- Eight a year, for the head of a walking robot: it holds the camera over the neck and nods with it, 45 degrees up and down.
- Datum: the nodding axis on the robot's mid-plane; x forward, y left, z up.
- Servo output: face at y = -24, looking to -y; pilot 10 across, 2 high; four M3 threads on a 17 circle, 6 mm to be engaged. The fixed bracket that holds the servo ends 1 mm inside this face, with a radius of 25 round the axis.
- Camera: back face at x = 35, centre at z = 110; 124 wide, 29 high, 135 g; two M3 threads at y = ±22.5 take 4 mm of screw. A key must reach the screws from behind.
- Load: 4 N m peak from the servo. The picture must not shake.

The servo drives from one side and the camera sits in the middle, so the bracket is a side arm with a crosswise face plate. I mill both from one piece of 6061-T6. A screwed joint between them could work loose and let the camera shake, and the load is far too small to need a stronger alloy.

Arm and plate are 6 mm thick. With M3 x 10 screws that leaves the 4 mm of thread that the camera takes. The plate is 60 mm wide and 38 mm high, and spans both threads.

The arm lies from y = -24 to -30, partly behind the head of one of those screws. So its rear edge is cut away above about z = 103, with a 4 mm radius, and the key passes freely. The head seats flat too, for the radius ends at z = 107, below the head's lowest point at 107.25. A radius of 6.5 mm would run up to z = 109.5 and stand about 0.25 mm proud of the plate under the edge of the 5.5 mm head. Low down the arm spreads to a hub of 31 mm radius round the servo's screws. A tapered window between hub and plate takes out weight that the servo would have to swing.

The part in CadQuery (millimetres):

```python
"""Head bracket."""

import math
import cadquery as cq

CLEAR = {3: 3.4}
HEAD_ROOT = 4  # fillet behind the face plate; it ends below the camera screw's head
SERVO_OUT = 7
SERVO_OUT_BOLTS = 4
SERVO_OUT_BOLT = 3
SERVO_OUT_CIRCLE = 17
SERVO_PILOT = 10

SERVO_LINK_T = 6
SERVO_LINK_X = 17
CAMERA_X = 35
CAMERA_Z = 110
CAMERA_HOLES = 45
HEAD_R = 31


def side(y):
    """The plane at y, with x and z as its axes; its normal points to -y."""
    return cq.Workplane("XZ", origin=(0, y, 0))


def front(x):
    """The plane at x, with y and z as its axes."""
    return cq.Workplane("YZ", origin=(x, 0, 0))


def outline(plane, *circles):
    """A wire wrapped anticlockwise round circles (x, y, radius): 0 is a corner, and a negative radius a hollow."""
    runs = []
    for (x0, y0, r0), (x1, y1, r1) in zip(circles, circles[1:] + circles[:1]):
        way = math.atan2(y1 - y0, x1 - x0) - math.asin((r1 - r0) / math.hypot(x1 - x0, y1 - y0))
        out = cq.Vector(math.sin(way), -math.cos(way))
        runs.append((cq.Vector(x0, y0) + out * r0, cq.Vector(x1, y1) + out * r1))
    wire = plane.moveTo(runs[0][0].x, runs[0][0].y)
    for (_, end), (after, _) in zip(runs, runs[1:] + runs[:1]):
        wire = wire.lineTo(end.x, end.y)
        if (after - end).Length > 1e-6:
            wire = wire.tangentArcPoint((after.x, after.y), relative=False)
    return wire.close()


inside, back, low, top = -SERVO_LINK_X - SERVO_OUT, CAMERA_X - SERVO_LINK_T, CAMERA_Z - 26, CAMERA_Z + 12

arm = outline(
    side(inside),
    (0, 0, HEAD_R),
    (CAMERA_X, low, 0),
    (CAMERA_X, top, 0),
    (back, top, 0),
    (back - HEAD_ROOT, CAMERA_Z - 7 + HEAD_ROOT, -HEAD_ROOT),
    (18, CAMERA_Z - 19, 12),
).extrude(SERVO_LINK_T)
window = outline(side(inside), (6, 36, 12), (16, 72, 7)).extrude(SERVO_LINK_T)

face_plate = (
    front(back)
    .center(0, (low + top) / 2)
    .rect(2 * (SERVO_LINK_T - inside), top - low)
    .extrude(SERVO_LINK_T)
)

# The bore for an output's pilot, and the holes for its screws.
pilot = side(inside).circle(SERVO_PILOT / 2).extrude(SERVO_LINK_T)
screws = (
    side(inside)
    .polarArray(SERVO_OUT_CIRCLE / 2, 180 / SERVO_OUT_BOLTS, 360, SERVO_OUT_BOLTS)
    .circle(CLEAR[SERVO_OUT_BOLT] / 2)
    .extrude(SERVO_LINK_T)
)

camera_holes = (
    front(CAMERA_X)
    .pushPoints([(way * CAMERA_HOLES / 2, CAMERA_Z) for way in (-1, 1)])
    .circle(CLEAR[3] / 2)
    .extrude(-SERVO_LINK_T)
)

result = arm.cut(window).union(face_plate).cut(pilot).cut(screws).cut(camera_holes)
```
